We need the upper half of an optical module's body, 50,000 a year. It closes the case over optics and board and shields them. Datum: x from the middle, y from the module's front, z 8 at the joint with the cast lower half.

Envelope: 18.35 wide, y 9.15 to 66.7, top at z 11.3. Locating holes below: 1.25 across, 1.4 deep, at (±7, 10.4). M1.6 threads at (±6.6, 12.8) and (0, 61); the last is on a boss under a 3.3 hole in the board.

Inside: LC ports 4.69 square, centred at x ±3.125 and z 8, end at y 11.9; on the same axes, optical sleeves 2.9 with flanges 4 x 1 at y 13.8 and a conductive O-ring 2.8 x 0.8 in front of each flange; board 14.4 wide, up to 1.1 thick, on z 8; cushions 1.7 high on it need 10 to 30% squeeze. A 0.75 pad lies on the laser at z 10.1. Conductive gaskets 0.6 wide stand 0.2 proud of the lower half's joint face, at x ±6.7 beside the optics and ±8.05 beside the board.

Latch strips slide in both sides, 5.4 high about z 7.05. Cage tabs pull 22.5 N a side at y 26.5. A label 15.6 x 40 x 0.1 goes on top.

Saddles, latch shoulders and screw seats in one shallow piece call for zinc die casting. Every recess opens down to the joint or up to the top, so two die halves form it without slides. Nickel plating keeps the joint conductive.

Two 1.2 mm pegs line up the saddles and take the latch's 45 N: 45 / 2.26 = 20 MPa. The upper saddles have 0.15 mm play on diameter, so the lower half locates the sleeves.

The roof inside is at z 10.345, which squeezes the cushions 21% on a 1.0 mm board. The board's seat is 1.15 mm deep and clears the thickest board. A 3 mm post passes through the board to the boss, so the rear screw clamps metal to metal.

Over the laser the roof is recessed to leave 0.55 mm for the pad; 0.65 mm of metal remains. Screw heads lie 0.1 mm below their faces, and the label sits in a 0.15 mm recess.

The part in FreeCAD (millimetres):

```python
"""Cover."""

import FreeCAD as App
import Part
from FreeCAD import Vector
from math import degrees, radians, sin, tan

LENGTH, BODY_W, BODY_H = 78, 18.35, 8.5
SIDE_X = BODY_W / 2
BASE_Z, SEAM_Z = 2.8, 8
TOP_Z, MID_Z = BASE_Z + BODY_H, BASE_Z + BODY_H / 2
EDGE_R = 0.5
COVER_END = 66.7
SEAM_GAP = 0.15
DRAFT, CORE_DRAFT, ROOT_R = 0.5, 2, 0.4
NOSE_L = 9
NOSE_X = 8.5
PORT, PORT_PITCH = 4.69, 6.25
PORT_X = PORT_PITCH / 2
PORT_Z1 = SEAM_Z + PORT / 2
CATCH_Y = 3.1
PORT_END = CATCH_Y + 8.8
SLEEVE_D = 2.9
RIB_T, FLANGE_D, FLANGE_T, SEAT_PLAY, COVER_PLAY = 0.9, 4, 1, 0.05, 0.15
RING_ROOM = 1
FLANGE_Y = PORT_END + RIB_T + RING_ROOM
CHAMBER_Y = FLANGE_Y + FLANGE_T + SEAT_PLAY + RIB_T
LASER_ABOVE = 2.1
OPTICS_X, LEDGE_X, BAY_X, BAY_Y0, BAY_Y1, CHAMBER_END, CHAMBER_R = 6.2, 6.5, 6.9, 33, 58, 65.5, 0.6
PEGS, PEG_HOLE, PEG_L, PEG_LEAD = [(-7, 10.4), (7, 10.4)], 1.25, 1.2, 0.2
BOARD_T = 1
CARD_W = 13.2
BOARD_X, BOARD_FRONT_X, BOARD_Y, SHOULDER_Y, BOARD_PLAY = 7.2, 6.4, 31, 65.4, 0.1
NOTCH_Y = 61
BOARD_GAP = 0.15
PAD_R = 0.5
BACKING_PAD = (11, 6)
BACKING_GAP = 0.55
BACKING_Y = 21.2
BACKING_PLAY = 0.3
SCREW_D = 1.6
HEAD_H = 1
HEAD_SUNK = 0.1
FRONT_SCREWS = [(-6.6, 12.8), (6.6, 12.8)]
REAR_SCREW = (0, NOTCH_Y)
CLEAR_D = 1.8
POST_D = 3
SINK_D, POST_R = SCREW_D + 2 * HEAD_H, 0.8  # countersink to ISO 15065, and the post's root
LABEL_W = 15.6
LABEL_L = 40
LABEL_Y = 45.2
LABEL_R = 1
LABEL_PLAY, LABEL_SUNK = 0.15, 0.15
HEADS = [*[(x, y, TOP_Z - HEAD_SUNK) for x, y in FRONT_SCREWS], (*REAR_SCREW, TOP_Z - LABEL_SUNK - HEAD_SUNK)]  # the rear one lies under the label
CHEEK_GAP = 0.15
CRANK, CRANK_ANGLE, SWING = 1.9, 55, 85
CAM_Y = CRANK * sin(radians(CRANK_ANGLE))
STROKE = CAM_Y + CRANK * sin(radians(SWING - CRANK_ANGLE))
CHEEK_X = NOSE_X + CHEEK_GAP
ARM_H = 5.4
JOG = 0.8
JOG_IN_Y = 22.4
SLOPE, SLOPE_Y, TIP_Y = 0.3, 18.4, 29.15  # room for a long cage tab, and the finger's tip turned in
GROOVE_H, POCKET_Y, CATCH_SHOULDER, CHANNEL_END = ARM_H + 0.4, SLOPE_Y - STROKE, 26.5, 30.4
POCKET_X = CHEEK_X - JOG - 0.05
LEAD_DEEP, LEAD_L = 0.2, 0.35  # lets a tab go that the finger has lifted almost clear
FINGER_SLOT = 2 * (SEAM_Z - MID_Z)


def both_sides(corners):
    """The corners of a right half, and their mirror image."""
    return [*corners, *[(-x, y) for x, y in reversed(corners)]]


def pair(shape):
    """A feature of the right side, and its twin on the left."""
    return shape.fuse(shape.mirror(Vector(0, 0, 0), Vector(1, 0, 0)))


def make_prism(corners, z, height):
    """A straight prism that stands on z."""
    points = [Vector(x, y, z) for x, y in corners]
    return Part.Face(Part.makePolygon([*points, points[0]])).extrude(Vector(0, 0, height))


def round_top(shape, radius):
    """Round the top edges that run along y."""
    top = shape.BoundBox.ZMax - 0.01
    return shape.makeFillet(radius, [e for e in shape.Edges if e.BoundBox.ZMin > top and e.BoundBox.YLength > 1])


def make_chamber():
    """The drafted chamber, with conical corners and a rounded roof."""
    corners = both_sides([(OPTICS_X, CHAMBER_Y), (OPTICS_X, BAY_Y0), (BAY_X, BAY_Y0 + 1),
                          (BAY_X, BAY_Y1 - 1), (LEDGE_X, BAY_Y1), (LEDGE_X, CHAMBER_END)])
    points = [Vector(x, y, SEAM_Z) for x, y in corners]
    up, height = Vector(0, 0, 1), PORT_Z1 - SEAM_Z
    inset = height * tan(radians(CORE_DRAFT))
    faces, legs = [], []
    for i, corner in enumerate(points):
        along = (corner - points[i - 1]).normalize()
        onward = (points[(i + 1) % len(points)] - corner).normalize()
        turn = along.getAngle(onward)
        side = 1 if along.cross(onward).z > 0 else -1  # -1 where the chamber widens
        reach = CHAMBER_R * tan(turn / 2)
        start, end = corner - along * reach, corner + onward * reach
        start_top = start + up.cross(along) * inset + up * height
        end_top = end + up.cross(onward) * inset + up * height
        centre = start + up.cross(along) * (side * CHAMBER_R)
        faces.append(Part.LineSegment(start, start_top).toShape().revolve(centre, up * side, degrees(turn)))
        legs += [(start, start_top), (end, end_top)]
    for i in range(len(points)):
        (a, a_top), (b, b_top) = legs[2 * i - 1], legs[2 * i]
        faces.append(Part.Face(Part.makePolygon([a, b, b_top, a_top, a])))
    edges = [e for face in faces for e in face.Edges if e.BoundBox.ZLength < 0.01]
    middle = SEAM_Z + height / 2
    for rim in ([e for e in edges if e.CenterOfMass.z < middle], [e for e in edges if e.CenterOfMass.z > middle]):
        faces.append(Part.Face(Part.Wire(Part.sortEdges(rim)[0])))
    solid = Part.Solid(Part.Shell(faces))
    return solid.makeFillet(ROOT_R, [e for e in solid.Edges if e.BoundBox.ZMin > PORT_Z1 - 0.01])


def optics_seat(play):
    """Saddles for the right sleeve, with a groove between them for its ring and its flange."""
    saddles = Part.makeCylinder((SLEEVE_D + play) / 2, CHAMBER_Y + 2 * RIB_T - PORT_END,
                                Vector(PORT_X, PORT_END - RIB_T, SEAM_Z), Vector(0, 1, 0))
    groove = Part.makeCylinder(FLANGE_D / 2 + SEAT_PLAY, RING_ROOM + FLANGE_T + SEAT_PLAY,
                               Vector(PORT_X, FLANGE_Y - RING_ROOM, SEAM_Z), Vector(0, 1, 0))
    return saddles.fuse(groove)


def latch_groove():
    """The right groove for the slider's arm, its latch pocket and the finger's channel."""
    lead, out = CATCH_SHOULDER + LEAD_L, SIDE_X + 1
    groove = make_prism(
        [(NOSE_X, NOSE_L - 1), (out, NOSE_L - 1), (out, lead), (SIDE_X, lead), (SIDE_X - LEAD_DEEP, CATCH_SHOULDER),
         (POCKET_X, CATCH_SHOULDER), (POCKET_X, JOG_IN_Y - STROKE), (NOSE_X, POCKET_Y)],
        MID_Z - GROOVE_H / 2, GROOVE_H)
    channel = make_prism(
        [(POCKET_X, CATCH_SHOULDER), (out, CATCH_SHOULDER), (out, CHANNEL_END), (POCKET_X + SLOPE, CHANNEL_END), (POCKET_X, TIP_Y)],
        SEAM_Z - FINGER_SLOT, FINGER_SLOT)
    return groove.fuse(channel)


def backing_recess():
    """Room in the cover's roof for the pad over the optics."""
    sheet = make_sheet(*(size + BACKING_PLAY for size in BACKING_PAD), PAD_R, LASER_ABOVE + BACKING_GAP)
    return sheet.translated(Vector(0, BACKING_Y, SEAM_Z))


def cover_blank():
    y, height = (COVER_END - NOSE_L - SEAM_GAP) / 2, TOP_Z - SEAM_Z
    inset = height * tan(radians(DRAFT))
    wedge = Part.makeWedge(-SIDE_X, 0, -y, -y + inset, -SIDE_X + inset,
                           SIDE_X, height, y, y - inset, SIDE_X - inset)
    wedge.rotate(Vector(0, 0, 0), Vector(1, 0, 0), 90)
    return wedge.translated(Vector(0, (NOSE_L + SEAM_GAP + COVER_END) / 2, SEAM_Z))


def make_sheet(width, length, radius, thickness):
    sheet = Part.makeBox(width, length, thickness, Vector(-width / 2, -length / 2, 0))
    return sheet.makeFillet(radius, [e for e in sheet.Edges if e.BoundBox.ZLength > thickness / 2])


def screw_hole():
    """A countersunk clearance hole, with the drafted opening above the head."""
    sink = (SINK_D - CLEAR_D) / 2
    shank = Part.makeCylinder(CLEAR_D / 2, BODY_H - sink, Vector(0, 0, -BODY_H))
    countersink = Part.makeCone(CLEAR_D / 2, SINK_D / 2, sink, Vector(0, 0, -sink))
    opening = Part.makeCone(SINK_D / 2, SINK_D / 2 + HEAD_H * tan(radians(CORE_DRAFT)), HEAD_H)
    return shank.multiFuse([countersink, opening])


cover = round_top(cover_blank(), EDGE_R)
label = make_sheet(LABEL_W + 2 * LABEL_PLAY, LABEL_L + 2 * LABEL_PLAY, LABEL_R + LABEL_PLAY, LABEL_SUNK)
cover = cover.cut(label.translated(Vector(0, LABEL_Y, TOP_Z - LABEL_SUNK)))

# chamber, the post that passes through the board to the housing's boss, and a seat that clears the thickest board
cover = cover.cut(make_chamber()).cut(backing_recess())
seat, card = BOARD_X + BOARD_PLAY, CARD_W / 2 + BOARD_PLAY
front, rear = BOARD_Y - 3 * BOARD_PLAY, SHOULDER_Y + 3 * BOARD_PLAY
board = make_prism(
    both_sides([(BOARD_FRONT_X + BOARD_PLAY, front), (seat, BAY_Y0 - BOARD_PLAY), (seat, rear), (card, rear), (card, LENGTH)]),
    SEAM_Z, BOARD_T + BOARD_GAP)
post_h = PORT_Z1 - SEAM_Z
post = Part.makeCone(POST_D / 2, POST_D / 2 + post_h * tan(radians(CORE_DRAFT)), post_h, Vector(*REAR_SCREW, SEAM_Z))
cover = cover.cut(board).fuse(post).removeSplitter()
post_root = min(cover.Edges, key=lambda e: e.CenterOfMass.distanceToPoint(Vector(*REAR_SCREW, PORT_Z1)))
cover = cover.makeFillet(POST_R, [post_root])

# pegs that line the saddles up with the housing's
pegs = [Part.makeCylinder((PEG_HOLE - SEAT_PLAY) / 2, PEG_L, Vector(x, y, SEAM_Z - PEG_L)) for x, y in PEGS]
cover = cover.multiFuse(pegs).removeSplitter()
cover = cover.makeChamfer(PEG_LEAD, [e for e in cover.Edges if e.CenterOfMass.z < SEAM_Z - PEG_L + 0.01])

# roofs of the ports, saddles and latch grooves
half = (PORT + SEAT_PLAY) / 2
roof = Part.makeBox(2 * half, PORT_END - NOSE_L, PORT_Z1 - SEAM_Z, Vector(PORT_X - half, NOSE_L, SEAM_Z))
roof = round_top(roof, ROOT_R)
cover = cover.cut(pair(roof)).cut(pair(optics_seat(COVER_PLAY))).cut(pair(latch_groove()))
for head in HEADS:
    cover = cover.cut(screw_hole().translated(Vector(*head)))

result = cover.removeSplitter()
Part.show(result)
```
